- Connecting rod in a robot arm: it passes a servo crank's motion to the tail of the forearm.
- Pivots: 148 mm apart, matching the upper arm beside it, so that the four links stay a parallelogram.
- Each pivot is a fixed brass journal of 4.95 mm diameter, with 5.4 mm between the faces that keep the rod on it.
- The upper arm lies in the same plane. At the ends of travel its edge comes within 7.3 mm of the rod's centreline along the middle, and within 9 mm at the pivots.
- Force: push or pull of 56 N when the servo stalls.
- The rod swings to and fro with no lubrication, indoors. 150 a year.

Push, not pull, sizes this rod. Cut from 5 mm acrylic and 10 mm wide, it buckles sideways at about π² × 3000 × 104 / 148² = 140 N, which is 2.5 times the stall force. In 3 mm sheet the same rod would buckle near 30 N. The 5 mm thickness also leaves 0.4 mm of end play on the journals.

The neighbouring arm sets the outline. A half-width of 5 mm clears it by 2.3 mm along the middle. The eyes swell to 16 mm, which leaves 5.5 mm of acrylic round each bore and 1 mm to the arm. A bar 16 mm wide throughout would strike it. Fillets of 4 mm join eyes and shank.

The laser cuts the outline. The eyes are then drilled and reamed to 5 mm in a jig, which gives a round, smooth bore with 0.05 mm of running play and holds the 148 mm between centres.

CAD program (build123d, mm):

```python
"""Drive rod."""

from build123d import *

LINK_SHEET = 5                               # upper arm, rocker, rods and jaws, which are twisted or pushed
EYE_BORE = {2: 4, 3: 5}
UPPER = 148
EYE_R = 8
EYE_BLEND = 4
ROD_W = 10


def holes(d, *points):
    with Locations(*points):
        Circle(d / 2, mode=Mode.SUBTRACT)


def corners(sketch):
    """The vertices at which the outer edge turns sharply."""
    edges = sketch.faces()[0].outer_wire().order_edges()
    sharp = [b @ 0 for a, b in zip(edges, edges[1:] + edges[:1]) if (a % 1).dot(b % 0) < 0.999]
    return [v for v in sketch.vertices() if any((Vector(v) - p).length < 0.001 for p in sharp)]


def eyes(sketch, *pivots):
    with Locations(*pivots):
        Circle(EYE_R)
    fillet(corners(sketch), EYE_BLEND)


length = UPPER

with BuildPart() as rod:
    with BuildSketch() as sketch:
        Rectangle(length, ROD_W, align=(Align.MIN, Align.CENTER))
        eyes(sketch, (0, 0), (length, 0))
        holes(EYE_BORE[3], (0, 0), (length, 0))
    extrude(amount=LINK_SHEET)

result = rod.part
```
